Keep the heat in the shoe. A heated steel shoe seals cover tape at up to 190 °C, and a fault could take it to 260 °C. It hangs under an aluminium carrier whose guide pins run in ball bushes, so the carrier should stay much cooler. Your part goes between the two.

The shoe's top is flat, 48 x 13 mm. Two M3 screws come down through the carrier into the shoe, on its long centre line, 10 mm either side of the middle. Two M4 set screws in the carrier press down on your part 20 mm either side of the middle, to level the shoe. The carrier covers the whole of the shoe's top and is flush with it along one long side. The gap between shoe and carrier is 3 mm.

The sealing force is at most 75 N, once a second. Each machine has two shoes, which makes 300 pieces a year.

At 260 °C most plastics are out, and the part must not creep under the levelling screws, or the shoe would lose its setting. Mica sheet stands both and insulates well. It comes in 3 mm, which fills the gap, so only the outline and two holes are milled.

The outline is the shoe's own, 48 x 13 mm. That supports the shoe over its whole top and puts material under the set screws at 20 mm. The two holes are 3.4 mm, clear of the M3 screws. There are no holes for the set screws, because they have to press on the sheet.

With the shoe at 190 °C and the carrier at 60 °C, the sheet passes about 0.3 x 0.0006 / 0.003 x 130 = 8 W. The two steel screws bridge it and add to that. The sealing force is only 0.12 MPa over the whole sheet, and under 10 MPa if it all passes through the set screws' tips. But the set screws push against the two M3 screws, so their tips carry the pull of these too, and that is the greater load. Tightened to 0.2 N m, each M3 screw pulls about 0.2 / (0.2 x 0.003) = 330 N, and two tips 2.5 mm across press on the sheet with (2 x 330 + 75) / 9.8 = 75 MPa. Mica sheet bears that flatwise. At 1 N m it would be about 350 MPa, which could crush the sheet and lose the setting, so the M3 screws must be tightened to no more than 0.2 N m. The set screws must be set before that, with the M3 screws slack, because turning them against tight M3 screws would raise the pull again.

CAD program (CadQuery, mm):

```python
"""Shoe insulator. It lies on z = 0, and the origin is the middle of one long edge, not of the sheet."""

import cadquery as cq

CLEARANCE = {3: 3.4, 4: 4.5, 5: 5.5, 6: 6.6, 8: 9, 12: 13}
SHOE_L = 48
SHOE_W = 13
SHOE_SCREWS = (-10, 10)
INSULATOR_T = 3

result = (
    cq.Workplane("XY", origin=(0, SHOE_W / 2, 0))
    .rect(SHOE_L, SHOE_W)
    .pushPoints([(x, 0) for x in SHOE_SCREWS])
    .circle(CLEARANCE[3] / 2)
    .extrude(INSULATOR_T)
)
```
